At each end of a servo motor's laminated rotor core we need a ring that holds the sheets together and gives metal to drill away for balancing. The core is 88 mm across, with magnets standing on its outside. The steel shaft's seat is 45.08 mm in diameter; it runs 6 mm past the core in front, up to a shoulder, and 8 mm behind. The rotor weighs about 5 kg, turns at 2,000 rpm and warms by some 80 K; about 30 g mm of unbalance may remain at each end. Two go into each of 3,000 motors a year.

Ordinary steel beside the magnets' ends would draw off some of their flux, so the ring is stainless 303, turned and bored from hollow bar.

It matches the core at 88 mm, which backs the sheets right out to the rim and puts the drilled holes at a large radius. At 6 mm thick it fills the seat in front and leaves depth to drill: a 5 mm hole, 4 mm deep at 38 mm radius, removes 0.6 g, or about 24 g mm.

The bore is 45 mm, a press of 0.08 mm on the seat. Stainless grows more than the shaft, and 80 K takes back about 0.02 mm, so most of the grip stays. Hoop stress at the bore is about 220 MPa under a pressure of 130, so the innermost metal already yields a little, and I go no tighter. Edges have 0.5 mm chamfers.

The part in CadQuery (millimetres):

```python
"""Balance ring."""

import cadquery as cq

LEAD_IN = 0.5
BALANCE_D = 88
BALANCE_BORE = 45
BALANCE_T = 6

result = (
    cq.Workplane("XY")
    .circle(BALANCE_D / 2)
    .circle(BALANCE_BORE / 2)
    .extrude(BALANCE_T)
    .faces("<Z or >Z")
    .edges()
    .chamfer(LEAD_IN)
)
```
